A column force sensor has to be carried on the rod of an electric press, so that it feels all of the tool's force.
- Rod side: a flat face 38 mm across, with an M16 x 1.5 hole 25 mm deep. This face is the datum.
- Sensor side: 41 mm across, with a locating bore 20 mm wide and 2 mm deep, and four M4 threads 8 mm deep on a 26 mm circle.
- Up to 7.5 kN in push and in pull, along the axis. In push the sensor must be loaded squarely over a face.
- The sensor is fixed first, then the pair is screwed into the rod with an ordinary open spanner. No torque may pass through the sensor.
- Dry hall, handled by operators. 500 a year.

Push should never rest on a thread, so I put a solid disc, 39 mm across and 16 mm thick, between two flat faces. Behind it an M16 x 1.5 stud, 22 mm long, holds it to the rod. In front a 19.96 mm pilot, 1.5 mm high, centres the sensor without bottoming in its bore.

The sensor's M4 screws go in from the stud side, before the disc is screwed home. Their heads sink into 7.5 mm counterbores, 6 mm deep, so the rear face can seat on the rod. Screws 16 mm long then reach 6 mm into the sensor.

Pull is the harder case. The stud's relief is 13.7 mm across: 7,500 / 147 mm² = 51 MPa. The four M4 see 7,500 / (4 x 8.78) = 214 MPa.

Two flats, 36 mm apart, take the spanner, so the tightening torque stays out of the sensor. I turn it from 303 stainless, then drill the holes and mill the flats.

The model, in build123d:

```python
"""Cell adapter."""

import math
from build123d import *

CHAMFER = 0.5
EDGE = 0.3
DRILL_POINT = 118
RELIEF_W = 3
RELIEF_DEPTH = 1.15
THREAD_LEAD = 1.2
ROD_D = 40
ROD_PLAY = 0.04
STUD = 16
STUD_L = 22
ADAPTER_D, ADAPTER_L, ADAPTER_FLATS = 39, 16, 36
ADAPTER_HOLE, ADAPTER_CBORE, ADAPTER_CBORE_DEPTH = 4.5, 7.5, 6
CELL_CIRCLE = 26
CELL_PILOT, CELL_PILOT_L = 20, 1.5


def polar(radius, angle):
    return radius * math.cos(math.radians(angle)), radius * math.sin(math.radians(angle))


def on_circle(d, angles=(45, 135, 225, 315)):
    return [polar(d / 2, angle) for angle in angles]


CELL_HOLES = on_circle(CELL_CIRCLE)


def point_length(d):
    return d / 2 / math.tan(math.radians(DRILL_POINT / 2))


def half_section(points):
    """A closed outline of (radius, z), to be revolved."""
    with BuildSketch(Plane.XZ) as section:
        with BuildLine():
            Polyline(*points, close=True)
        make_face()
    return section.sketch


def ring_section(outside, bore, z0, z1, c=0):
    """The half section of a ring or, with no bore, of a disc; c chamfers its edges."""
    ro, ri = outside / 2, bore / 2
    outer = [(ro - c, z0), (ro, z0 + c), (ro, z1 - c), (ro - c, z1)] if c else [(ro, z0), (ro, z1)]
    inner = [(ri + c, z1), (ri, z1 - c), (ri, z0 + c), (ri + c, z0)] if c and bore else [(ri, z1), (ri, z0)]
    return half_section(outer + inner)


def rear_faces(points, z):
    return [Plane((x, y, z), z_dir=(0, 0, -1)) for x, y in points]


def holes(mouths, *steps, sink=0, point=False):
    """Cuts a hole of (diameter, depth) steps below each plane; sink chamfers its mouth, point leaves the drill's cone."""
    wall, top = [(0, 0)], 0
    for d, depth in steps:
        wall += [(d / 2 + sink, 0), (d / 2, -sink)] if sink and not top else [(d / 2, -top)]
        wall.append((d / 2, -depth))
        top = depth
    wall.append((0, -top - point * point_length(steps[-1][0])))
    with BuildPart(mode=Mode.PRIVATE) as cutter:
        revolve(half_section(wall), Axis.Z)
    with Locations(*mouths):
        add(cutter.part, mode=Mode.SUBTRACT)


def to_axis(*walls):
    """The half section between the axis and a wall; a second wall is given from its own, opposite end."""
    wall = walls[0] + (walls[1][::-1] if len(walls) > 1 else [])
    return half_section([(0, wall[0][1]), *wall, (0, wall[-1][1])])


ADAPTER_END = ADAPTER_L + CELL_PILOT_L
ADAPTER_STUD = [(STUD / 2 - THREAD_LEAD, -STUD_L), (STUD / 2, THREAD_LEAD - STUD_L), (STUD / 2, 0), (ADAPTER_D / 2 - CHAMFER, 0), (ADAPTER_D / 2, CHAMFER)]
ADAPTER_PILOT = [((CELL_PILOT - ROD_PLAY) / 2 - EDGE, ADAPTER_END), ((CELL_PILOT - ROD_PLAY) / 2, ADAPTER_END - EDGE),
                 ((CELL_PILOT - ROD_PLAY) / 2, ADAPTER_L), (ADAPTER_D / 2 - CHAMFER, ADAPTER_L), (ADAPTER_D / 2, ADAPTER_L - CHAMFER)]
STUD_RELIEF = (STUD - 2 * RELIEF_DEPTH, -RELIEF_W, 0)

with BuildPart() as adapter:
    revolve(to_axis(ADAPTER_STUD, ADAPTER_PILOT), Axis.Z)
    revolve(ring_section(ADAPTER_D, *STUD_RELIEF), Axis.Z, mode=Mode.SUBTRACT)
    holes(rear_faces(CELL_HOLES, 0), (ADAPTER_CBORE, ADAPTER_CBORE_DEPTH), (ADAPTER_HOLE, ADAPTER_L))
    Box(ADAPTER_FLATS, ROD_D, 3 * STUD_L, mode=Mode.INTERSECT)

result = adapter.part
```
